We need the track for a robot's swinging flipper, which claws at stair edges and helps to carry the robot up. 120 a year.

It runs round a driven wheel of 160 diameter and a tip wheel of 88. Their axles are 247 apart, and the tip can be shifted by 4 either way. Both rims are 39 wide. Each has notches in both edges, 7 deep along the axle and with a radius of 6.6 to 7.0: 16 round the large wheel, 9 round the small one.

On the inboard side the main track's edge is 4 from the rim's nominal 40 mm lane, and on the outboard side a side plate is 4 from it. Pull reaches 370 N. The track meets concrete, grit and water, and must not creep off sideways.

A joint would be the weak point of so short a track, so it is pressed and cured as an endless band. Natural rubber grips stair edges and resists tearing.

The band is 40 wide and 4 thick. A woven polyester ply, 38 × 0.8, lies at half its thickness and carries the pull: 370 / 30.4 = 12 MPa. It also keeps the length constant. Small grooves between the cleats are left by the mould's ribs, which hold the ply in place.

On the ply's line the loop is 901 long. Twenty-eight cleats give a pitch of 32.2, which suits 16 notches on one wheel and 9 on the other. The cleats are 8 high and taper outward, so they leave the mould and shed dirt.

Half-round lugs of radius 6 stand inside, by turns at one edge and the other. They both drive the track and guide it sideways.

CAD program (FreeCAD, mm):

```python
"""Flipper track."""

import math
import FreeCAD as App
import Part
from FreeCAD import Vector

NOSE_UP = 5
WHEELBASE, FLIPPER_LENGTH = 644, 247
UP = Vector(0, 0, 1)
WHEEL_R = 80
TIP_R = 44
WHEEL_TEETH = 16
BAND = 4
CLEAT_H = 8
LUG_R = 6
PLY, FLIGHT = 0.8, 1.5  # the cord ply on the band's pitch line, and the grooves left by the mould's ribs that hold it there
TRACK_R = WHEEL_R + BAND + CLEAT_H


class FLIPPER_TRACK:
    r = TIP_R
    span = FLIPPER_LENGTH
    cleats = 28
    z = (82, 122)
    lug = 7


def sin(degrees):
    return math.sin(math.radians(degrees))


def cos(degrees):
    return math.cos(math.radians(degrees))


def polar(radius, angle):
    return radius * cos(angle), radius * sin(angle)


def cleat_places(track, phase):
    """(x, y, outward angle) of each cleat's root on the band's inner face; one stands at phase on the large wheel."""
    lean = math.degrees(math.acos((WHEEL_R - track.r) / track.span))
    straight = track.span * sin(lean)
    large, small = (math.radians(2 * angle) * (r + BAND / 2) for angle, r in ((180 - lean, WHEEL_R), (lean, track.r)))
    whole, found = large + small + 2 * straight, []
    first = math.radians((phase - lean) % (360 / WHEEL_TEETH)) * (WHEEL_R + BAND / 2)
    for k in range(track.cleats):
        s = (first + k * whole / track.cleats) % whole
        if s < large:
            x, r, angle, run = 0, WHEEL_R, lean + (360 - 2 * lean) * s / large, 0
        elif s < large + straight:
            x, r, angle, run = 0, WHEEL_R, -lean, s - large
        elif s < large + straight + small:
            x, r, angle, run = track.span, track.r, -lean + 2 * lean * (s - large - straight) / small, 0
        else:
            x, r, angle, run = track.span, track.r, lean, s - large - straight - small
        found.append((x + r * cos(angle) - run * sin(angle), r * sin(angle) + run * cos(angle), angle))
    return found


CLEAT = [(BAND - 1, -5.4), (BAND + CLEAT_H, -2.5), (BAND + CLEAT_H, 2.5), (BAND - 1, 5.4)]
WHEEL_PHASE = -90 - NOSE_UP


def flipper_clearance(down):
    """How high the lowest cleat of the flippers is above the floor."""
    slope = NOSE_UP - down
    heights = [(x + a * cos(angle) - b * sin(angle)) * sin(slope) + (y + a * sin(angle) + b * cos(angle)) * cos(slope)
               for x, y, angle in cleat_places(FLIPPER_TRACK, WHEEL_PHASE + down) for a, b in CLEAT]
    return TRACK_R + WHEELBASE * sin(NOSE_UP) + min(heights)


FLIPPER_DOWN = min((k / 50 for k in range(1250, 1450)), key=lambda down: abs(flipper_clearance(down) - 0.03))


def band_line(track, grow, height):
    """The body within the band's line, from the track's lower edge up."""
    z = -(track.z[1] - track.z[0]) / 2
    lean = math.degrees(math.acos((WHEEL_R - track.r) / track.span))
    (a, b), (c, d) = polar(WHEEL_R + grow, lean), polar(track.r + grow, lean)
    p1, p2 = Vector(a, b, z), Vector(a, -b, z)
    p3, p4 = Vector(track.span + c, -d, z), Vector(track.span + c, d, z)
    line = Part.Wire([
        Part.Arc(p1, Vector(-WHEEL_R - grow, 0, z), p2).toShape(),
        Part.LineSegment(p2, p3).toShape(),
        Part.Arc(p3, Vector(track.span + track.r + grow, 0, z), p4).toShape(),
        Part.LineSegment(p4, p1).toShape(),
    ])
    return Part.Face(line).extrude(UP * height)


def copies(shape, places):
    """The shape at each of the places, turned outward."""
    return [shape.transformed(App.Placement(Vector(x, y, 0), App.Rotation(UP, angle)).toMatrix())
            for x, y, angle in places]


def track_lugs(track, phase):
    """The drive and guide lugs, which stand by turns at the lower and at the upper edge."""
    half = (track.z[1] - track.z[0]) / 2
    core = band_line(track, 1, 2 * half)
    places = cleat_places(track, phase)
    lugs = []
    for first, z in ((0, -half), (1, half - track.lug)):
        lug = Part.makeCylinder(LUG_R, track.lug, Vector(0, 0, z))
        for body in copies(lug, places[first::2]):
            lugs += body.common(core).Solids
    return lugs


def make_cord_ply(track):
    """Carries the track's pull, and keeps it from shrinking; it is drawn taut over ribs of the mould's core."""
    height = track.z[1] - track.z[0] - 2
    return band_line(track, (BAND + PLY) / 2, height).cut(band_line(track, (BAND - PLY) / 2, height))


def make_track(track, phase):
    """An endless band with cleats outside and lugs inside."""
    half = (track.z[1] - track.z[0]) / 2
    band = band_line(track, BAND, 2 * half).cut(band_line(track, 0, 2 * half))

    outline = [Vector(x, y, -half) for x, y in CLEAT]
    cleat = Part.Face(Part.makePolygon(outline + outline[:1])).extrude(UP * (2 * half))
    cleats = copies(cleat, cleat_places(track, phase))

    depth = BAND - PLY + 0.2
    groove = Part.makeBox(depth, FLIGHT, 2 * half, Vector(-depth / 2, -FLIGHT / 2, -half))
    grooves = copies(groove, cleat_places(track, phase + 180 / WHEEL_TEETH))

    belt = band.multiFuse(cleats + track_lugs(track, phase)).removeSplitter()
    belt = belt.cut(grooves)
    return belt.cut(make_cord_ply(track)).removeSplitter()


def make_flipper_track():
    return make_track(FLIPPER_TRACK, WHEEL_PHASE + FLIPPER_DOWN)


result = make_flipper_track()
Part.show(result)
```
